- Worn on forearm and closed fist; carries a robotic hand in front, and a motor unit and a skin-pressing unit on each side.
- Datum: the hand's rear face, y = 0, y toward the elbow.
- Wearer: wrist 60 x 42 mm, forearm 75 to 90 mm, fist centred at y = 80. Foam 10 to 20 mm thick lies between. The hand goes in from the elbow end.
- Wrist body: Ø44 x 20 mm, front face at y = 2.7, three M3 screws on a 17 mm radius; its Ø9 release button comes out through the wall at y = 12.7.
- Motor units: seats of 59 mm radius, 70 mm long, centred at y = 333, six M3 screws each.
- Electrodes: three inside the cuff, centred at y = 333, on foam pads of 16 x 37 x 6 mm.
- Skin-pressers: seats that widen from 46.3 to 49 mm radius between y = 189 and 243, two M3 screws each; Ø11 guides through the wall at y = 237.
- Straps: 25 mm wide at y = 169 and 272, each held underneath by a Ø4 rivet, pulled with up to 45 N.
- Loads: 62 N of cord pull at each motor; a 100 N knock on the hand, 58 mm ahead of the datum.
- Dry rooms; 5 a year.

The shape is a closed bulb behind a narrow neck, with seats all round. Five a year cannot pay for a mould of that, so it is sintered in PA12 and painted, with a 3.5 mm wall.

An Ø18 bar across the bulb at y = 80 gives the fist its hold. A 12 mm slit from y = 148 to the rear end lets the straps draw the wall in, and runs on over the bulb as a 1.5 mm seam. The bulb stays too stiff at the wrist strap, so there one side is cut free along both edges as a tongue, with six flutes 2.5 mm deep to make it bend.

The wrist body sits in a bore against a 6 mm bulkhead, and a peg sets its angle. At y = 14 the knock gives 7.2 N m on a ring of 54 by 44.3 mm, about 1 MPa. Raised keys locate the motor units, and heat-set inserts take the screws.

The part in CadQuery (millimetres):

```python
"""Socket."""

import math
import cadquery as cq

SEAM_ROLL = 12  # the socket's slit, and the plane that mirrors near and far side, lean so far from upright
HAND_ROLL = 54  # the back of the hand leans so far toward -x
SOCKET_ROWS = [(2.7, -26.5, 26.5, -26.5, 26.5), (14, -27, 27, -27, 27), (27, -34, 35, -34, 33), (45, -44, 48, -43, 49),
               (60, -51, 56, -52, 60), (76, -57, 59, -58, 63), (98, -60, 58, -62, 59), (122, -58, 53, -59, 51),
               (145, -51, 48, -53, 46), (168, -46, 46, -48, 44), (200, -45, 45, -45, 45), (235, -46, 46, -46, 50),
               (270, -51, 51, -49, 56), (300, -53, 55, -51, 64), (335, -53, 57, -52, 73), (370, -53, 57, -52, 75)]
SOCKET_WALL = 3.5
SOCKET_END = SOCKET_ROWS[-1][0]
SLIT_W, SLIT_FROM = 12, 148  # the straps draw it shut
SEAM_W, SEAM_FROM = 1.5, 56  # it runs on over the bulb
TONGUE_ARC, TONGUE_ROOT_D = (102, 258), 4  # from its tip to its root; the round ends of the two cuts
FLUTE_R, FLUTE_DEPTH, FLUTE_ANGLES = 5, 2.5, range(165, 250, 16)  # in the pad's bed, so that the tongue bends easily
GRIP_D, GRIP_Y = 18, 80  # the bar that the wearer's fist closes on
ELBOW_CUT_R, ELBOW_CUT_AT = 62, (398, 82)  # trim for the crook of the elbow: y, z of its centre
BULKHEAD = 6  # behind the wrist body
STRAPS = [(169, 49, -2), (272, 56, 3.5)]  # middle, radius and centre height of its land
STRAP_W = 25
STRAP_T = 1.5
RIVET_AT, RIVET_D, RIVET_GRIP, RIVET_HEAD = -80, 4, 5, 7
CUFF_Y, CUFF_Z = 333, 5  # centre of the round lands that carry the saddles
LAND_R, LAND_INNER_R, LAND_HALF, LAND_ARC = 59, 53, 35, (-67, 19)
LINER_HALF = 31
LINER_ARC = (-62, 14)
PAD_SETBACK = 4  # the forearm pads' beds begin under the cuff strap's land, and leave the wall ahead of it whole
# centre and radius of its bed; width and arc; where its copies lie
PADS = WRIST_PAD, FOREARM_PAD, ROOF_PAD = (169, -1.5, 41, 32, 100, (24, 204)), (STRAPS[1][0] + PAD_SETBACK, 3.5, 48.5, 25, 142, (4, 176)), (318, 17, 45, 32, 110, (90,))
ELECTRODE_AT = -22
ELECTRODE_SEAT_R = 51.9
ELECTRODE_PAD = (16, 37, 6)
INSERT_D = 4
SADDLE_SCREW_Y, SADDLE_SCREW_ANGLES = 27.5, (-52, -22, 8)
KEY_SIZE, KEY_AT = (8, 12, 1.5), 0  # locates the saddle on its land
SERVO_AT = (-62, 224.5, -3)
HORN_ANGLE = 229
PLATE_Y = (189, 243)
PLATE_R = (46.3, 49)
PLATE_ARC = (-46, 38)
PLATE_SCREWS = [(214, 29), (219, -38)]  # y, angle
LEVER_Z = 8.5
LEVER_TOP = 16.5
CAM_AT, CAM_R = (13.5, 163), 3  # the nose on the lever's outer end, which pushes the plunger square onto the skin: radius and angle on the horn
PLUNGER_Y = 237
PLUNGER_L = 25
DEPTH_HEAD, DEPTH_WASHER = (5.5, 2), (9, 3.2, 0.8)  # of the plunger's depth screw: flats and height of its head; outside, bore and thickness of its washer
GUIDE_D = 11
WRIST_GAP, WRIST_CLOCK = 2.7, -19
WRIST_D = 44
WRIST_L = 20
WRIST_SCREW_R = 17
WRIST_SCREW_ANGLES = (90, 210, 330)
WRIST_KEY_AT = (-16, 0)
WRIST_KEY_D = 4.4
WRIST_KEY_L = 3
LOCK_Y = 10.8
LOCK_Z = -10
BUTTON_D = 9
GAP = 0.3


def pos(x, y, z):
    return cq.Location((x, y, z))


def about_y(angle):
    return cq.Location((0, 0, 0), (0, 1, 0), angle)


def about_z(angle):
    return cq.Location((0, 0, 0), (0, 0, 1), angle)


def radial(angle, r, y=0):
    """A place on the forearm's round, its z pointing outward."""
    return pos(0, y, 0) * about_y(angle - 90) * pos(0, 0, r)


def placed(tool, *places):
    """Copies of a tool at those places."""
    return cq.Workplane(obj=cq.Compound.makeCompound([s.moved(p) for p in places for s in tool.vals()]))


def both(tool, *places):
    """Copies of a tool on the near side of the socket, and their images on the far side."""
    return placed(tool, *places).mirror("YZ", union=True)


UPRIGHT = about_y(-SEAM_ROLL)  # in the socket's frame
SADDLE = pos(0, CUFF_Y, CUFF_Z) * UPRIGHT
SERVO = pos(*SERVO_AT) * about_z(90)  # in the upright frame
CAM = about_z(CAM_AT[1]) * pos(CAM_AT[0], 0, (LEVER_Z + LEVER_TOP) / 2)  # in the horn's frame
HAND_IN_ARM = about_y(-HAND_ROLL) * about_z(-90)
WRIST_IN_HAND = pos(-WRIST_GAP, 0, 0) * cq.Location(cq.Plane.named("YZ")) * about_z(WRIST_CLOCK)
WRIST_IN_SOCKET = UPRIGHT * HAND_IN_ARM * WRIST_IN_HAND
LOCK = pos(0, LOCK_Y, LOCK_Z) * about_y(90)  # in the wrist's frame, z toward the button


def polar(r, angle):
    return r * math.cos(math.radians(angle)), r * math.sin(math.radians(angle))


def plate_radius(y):
    return PLATE_R[0] + (PLATE_R[1] - PLATE_R[0]) * (y - PLATE_Y[0]) / (PLATE_Y[1] - PLATE_Y[0])


def plunger_place():
    """The washer's seat on the plunger, in the upright frame, z toward the arm."""
    x, _, z = (SERVO * about_z(HORN_ANGLE) * CAM).toTuple()[0]
    return pos(x + CAM_R + DEPTH_HEAD[1] + DEPTH_WASHER[2], PLUNGER_Y, z) * about_y(90)


def saddle_screws(r):
    return [radial(a, r, y) for a in SADDLE_SCREW_ANGLES for y in (-SADDLE_SCREW_Y, SADDLE_SCREW_Y)]


def plate_screws(rise):
    return [radial(a, plate_radius(y) + rise, y) for y, a in PLATE_SCREWS]


def rivet_place(y, r, z):
    return pos(0, y, z) * radial(RIVET_AT, r + STRAP_T)


def pad_places(y, z, angles):
    return [pos(0, y, z) * about_y(angle) for angle in angles]


def eased(rows, count):
    """Rows at even steps of the first column, on curves through the given rows that never overshoot them."""
    rates = [[(v - u) / (b[0] - a[0]) for u, v in zip(a, b)] for a, b in zip(rows, rows[1:])]
    slopes = [rates[0], *([2 * p * q / (p + q) if p * q > 0 else 0 for p, q in zip(a, b)] for a, b in zip(rates, rates[1:])), rates[-1]]
    out = []
    for i in range(count):
        s = rows[0][0] + (rows[-1][0] - rows[0][0]) * i / (count - 1)
        k = max(j for j in range(len(rows) - 1) if j == 0 or rows[j][0] < s)
        h = rows[k + 1][0] - rows[k][0]
        t = (s - rows[k][0]) / h
        out.append([(1 + 2 * t) * (1 - t) ** 2 * a + t * (1 - t) ** 2 * h * p + t * t * (3 - 2 * t) * b + t * t * (t - 1) * h * q
                    for a, b, p, q in zip(rows[k], rows[k + 1], slopes[k], slopes[k + 1])])
    return out


def oval(y, a0, a1, b0, b1):
    """An ellipse between those bounds, as two halves that meet at top and bottom."""
    centre, a, b, step = cq.Vector((a0 + a1) / 2, y, (b0 + b1) / 2), (a1 - a0) / 2, (b1 - b0) / 2, math.pi / 8
    halves = [cq.Edge.makeSpline([centre + cq.Vector(a * math.sin(k * step), 0, -b * math.cos(k * step)) * side for k in range(9)],
                                 tangents=[cq.Vector(side * a * step, 0, 0), cq.Vector(-side * a * step, 0, 0)],
                                 parameters=list(range(9)), scale=False) for side in (1, -1)]
    return cq.Wire.assembleEdges(halves)


def shell(profile, arc):
    """A profile of (radius, y), swept round the forearm over that arc."""
    return (cq.Workplane("XY").polyline(profile).close()
            .revolve(arc[1] - arc[0], (0, 0, 0), (0, 1, 0))
            .rotate((0, 0, 0), (0, 1, 0), arc[0] + 180))


def band(r0, r1, half, arc):
    return shell([(r0, -half), (r1, -half), (r1, half), (r0, half)], arc)


def socket_skin(wall=0):
    rows = eased(SOCKET_ROWS, 36)
    if wall:
        slope = lambda k, i: (rows[min(k + 1, len(rows) - 1)][i] - rows[k - 1][i]) / (rows[min(k + 1, len(rows) - 1)][0] - rows[k - 1][0])
        rows = [[r[0] + (k == len(rows) - 1), *(r[i] + wall * math.hypot(1, slope(k, i)) * (1 if i % 2 else -1) for i in range(1, 5))]
                for k, r in enumerate(rows) if k]
    return cq.Workplane(obj=cq.Solid.makeLoft([oval(*row) for row in rows]))


def tongue_cuts():
    """What frees the tongue: a cut along each edge and one at its tip, and the flutes in it."""
    (pad_y, pad_z, pad_r, pad_w, *_), (tip, root) = WRIST_PAD, TONGUE_ARC
    half = pad_w / 2 + 0.5
    cuts = band(30, 60, half + SEAM_W, (90, tip))
    root_end = cq.Workplane("XY").circle(TONGUE_ROOT_D / 2).extrude(15, both=True)
    for y in (-half - SEAM_W / 2, half + SEAM_W / 2):
        cuts = cuts.union(band(30, 60, SEAM_W / 2, (90, root)).translate((0, y, 0)))
        cuts = cuts.union(placed(root_end, radial(root, 45, y)))
    flute = cq.Workplane("XZ").circle(FLUTE_R).extrude(half + SEAM_W / 2, both=True)
    cuts = cuts.union(placed(flute, *[radial(a, pad_r + FLUTE_DEPTH - FLUTE_R) for a in FLUTE_ANGLES]))
    return cuts.translate((0, pad_y, pad_z))


room = socket_skin(SOCKET_WALL).cut(cq.Workplane("XZ").rect(200, 200).extrude(-(WRIST_GAP + WRIST_L + BULKHEAD)))
for y, z, r, w, arc, angles in PADS:  # their beds
    bed_arc = (-arc / 2 - 1, arc / 2 + 1)
    room = room.cut(placed(band(r, 70, w / 2 + 0.5, bed_arc), *pad_places(y, z, angles)))
    room = room.union(placed(band(30, r, w / 2 + 0.5, bed_arc), *pad_places(y, z, angles)))
grip = cq.Workplane("XZ").circle(GRIP_D / 2).extrude(70, both=True)
room = room.cut(placed(grip, UPRIGHT * pos(0, GRIP_Y, 0) * HAND_IN_ARM))

plate_land = shell([(40, PLATE_Y[0]), *zip(PLATE_R, PLATE_Y), (40, PLATE_Y[1])], PLATE_ARC)

socket = socket_skin()
for y, r, z in STRAPS:  # round lands for the straps
    socket = socket.union(cq.Workplane("XZ", origin=(0, y, z)).circle(r).extrude(STRAP_W / 2, both=True))
socket = socket.union(both(plate_land, UPRIGHT)).cut(room)

# lands for the saddles outside, beds for the liners inside
socket = socket.union(both(band(LAND_INNER_R - 2, LAND_R, LAND_HALF, LAND_ARC), SADDLE))
socket = socket.cut(both(band(40, LAND_INNER_R, LINER_HALF + 0.5, (LINER_ARC[0] - 1, LINER_ARC[1] + 1)), SADDLE))
key = cq.Workplane("XY").box(KEY_SIZE[0], KEY_SIZE[1], KEY_SIZE[2] + 1, centered=(True, True, False))
socket = socket.union(both(key, SADDLE * radial(KEY_AT, LAND_R - 1)))
saddle_insert = cq.Workplane("XY").circle(INSERT_D / 2).extrude(-9)
socket = socket.cut(both(saddle_insert, *[SADDLE * place for place in saddle_screws(LAND_R + 1)]))

electrode_seat = cq.Workplane("XY").box(*ELECTRODE_PAD[:2], 3, centered=(True, True, False))
socket = socket.union(both(electrode_seat, SADDLE * radial(ELECTRODE_AT, ELECTRODE_SEAT_R)))
socket = socket.union(placed(electrode_seat, pos(0, 0, CUFF_Z) * radial(-90, ELECTRODE_SEAT_R, CUFF_Y)))  # for the reference

plate_insert = cq.Workplane("XY").circle(INSERT_D / 2).extrude(-10)
socket = socket.cut(both(plate_insert, *[UPRIGHT * place for place in plate_screws(1)]))
guide = cq.Workplane("XY").circle(GUIDE_D / 2 + GAP).extrude(PLUNGER_L + 6)
socket = socket.cut(both(guide, UPRIGHT * plunger_place()))
socket = socket.cut(tongue_cuts())

rivet = (cq.Workplane("XY").circle(RIVET_D / 2 + 0.1).extrude(-10)
         .union(cq.Workplane("XY", origin=(0, 0, -RIVET_GRIP)).circle(RIVET_HEAD / 2 + 1.5).extrude(-6)))
for strap in STRAPS:
    socket = socket.cut(placed(rivet, rivet_place(*strap)))

for width, start in ((SLIT_W, SLIT_FROM), (SEAM_W, SEAM_FROM)):  # the slit and the seam, each with a round end
    socket = socket.cut(cq.Workplane("XY", origin=(0, start + SOCKET_END / 2, 30)).slot2D(SOCKET_END, width, 90).extrude(70))
socket = socket.cut(cq.Workplane("YZ", origin=(0, *ELBOW_CUT_AT)).circle(ELBOW_CUT_R).extrude(75, both=True))

# seat of the wrist body, with its lead-in
wrist_seat = cq.Workplane("XY").circle(WRIST_D / 2 + 0.15).extrude(-WRIST_L)
lead_in = cq.Workplane(obj=cq.Solid.makeCone(WRIST_D / 2, WRIST_D / 2 + 0.8, 0.8, cq.Vector(0, 0, -0.8)))
wrist_inserts = (cq.Workplane("XY", origin=(0, 0, -WRIST_L))
                 .pushPoints([polar(WRIST_SCREW_R, a) for a in WRIST_SCREW_ANGLES])
                 .circle(INSERT_D / 2).extrude(-(BULKHEAD + 1)))
wrist_key = cq.Workplane(obj=cq.Solid.makeCone(WRIST_KEY_D / 2, WRIST_KEY_D / 2 - GAP, WRIST_KEY_L))
button = cq.Workplane("XY").circle(BUTTON_D / 2 + 0.4).extrude(18)
socket = (
    socket.cut(placed(wrist_seat, WRIST_IN_SOCKET))
    .cut(placed(lead_in, WRIST_IN_SOCKET))
    .cut(placed(wrist_inserts, WRIST_IN_SOCKET))
    .union(placed(wrist_key, WRIST_IN_SOCKET * pos(*WRIST_KEY_AT, -WRIST_L)))
    .cut(placed(button, WRIST_IN_SOCKET * LOCK * pos(0, 0, WRIST_D / 2 - 6)))
)

result = socket
```
